A bench robot's right column has an open cable duct and a pocket in its outer face. This part closes both, and the end of the beam's front cover too. A monitor arm is bolted on over it.

Positions: (forward of the column's rear face, above the bench), mm.

- Column: 0 to 105 forward, 20 to 555 high; M4 threads at (7 and 98, 90, 250 and 500).
- Beam cover: its end reaches 123 forward, from 409 to 555 high; M4 threads at (115,423), (115,541).
- Arm: M6 screws at (7 and 98, 347 and 362) pass through into the column, about 6 kN each. The arm is 30 high, from 339.5 to 369.5.
- Between heights 180 and 395 the column supports this part only on 14 mm strips along its front and rear edges.
- 300 a year, indoors, white.

The arm's clamping decides more than the covering does. Each pair of M6 screws pulls 12 kN onto a strip of 14 x 30 mm. Less two 6.6 mm holes that is 352 mm², so 34 MPa, well within what 5052-H32 bears. A soft or hollow cover would give way here and loosen the arm.

The sheet is 3 mm thick and flat, laser cut and powder coated, but not in the clamped joint: a coat is some 0.08 mm thick and creeps under load, while the M6 screws stretch only about 0.05 mm at 6 kN. So the back stays bare, the front is masked where the arm bears, from 339 to 370 high, and the column's outer face, which this part hides, is left bare too. A bent rim would add an operation and nothing to the clamped joint.

The outline follows its neighbours: 105 mm wide up to 409 mm, then 123 mm wide beside the beam. All corners have 2 mm radii. Eight 4.5 mm holes take the M4 screws.

The model, in CadQuery:

```python
"""Right column cover: x runs outward from the column's outer face, y backward with the column's rear face at 619, z up from the bench."""

import cadquery as cq

CLEAR = {3: 3.4, 4: 4.5, 5: 5.5, 6: 6.6, 8: 9}


def grid(ys, zs):
    return [(y, z) for y in ys for z in zs]


def pair(half, middle=0):
    return (middle - half, middle + half)


FLOOR = 20
REAR = 619
COVER_W = 146
COVER_TOP = 54
X_SEAT = 550
X_HEIGHT = 482
COVER_PORTS = grid([X_SEAT - 46], pair(59, X_HEIGHT))
COLUMN_Y = 514
COLUMN_COVER_T = 3
COLUMN_MID = (COLUMN_Y + REAR) / 2
BEAM_LOW, BEAM_TOP = pair(COVER_W / 2, X_HEIGHT)
COLUMN_COVER_HOLES = grid(pair(45.5, COLUMN_MID), (90, 250, 500))
ARM_HOLES = grid(pair(45.5, COLUMN_MID), (347, 362))

cover = (
    cq.Workplane("YZ")
    .polyline([
        (COLUMN_Y, FLOOR),
        (REAR, FLOOR),
        (REAR, BEAM_TOP),
        (X_SEAT - COVER_TOP, BEAM_TOP),
        (X_SEAT - COVER_TOP, BEAM_LOW),
        (COLUMN_Y, BEAM_LOW),
    ])
    .close()
    .extrude(COLUMN_COVER_T)
    .edges("|X")
    .fillet(2)
    .copyWorkplane(cq.Workplane("YZ"))
    .pushPoints(COLUMN_COVER_HOLES + COVER_PORTS)
    .circle(CLEAR[4] / 2)
    .cutBlind(COLUMN_COVER_T)
    .copyWorkplane(cq.Workplane("YZ"))
    .pushPoints(ARM_HOLES)
    .circle(CLEAR[6] / 2)
    .cutBlind(COLUMN_COVER_T)
)

result = cover
```
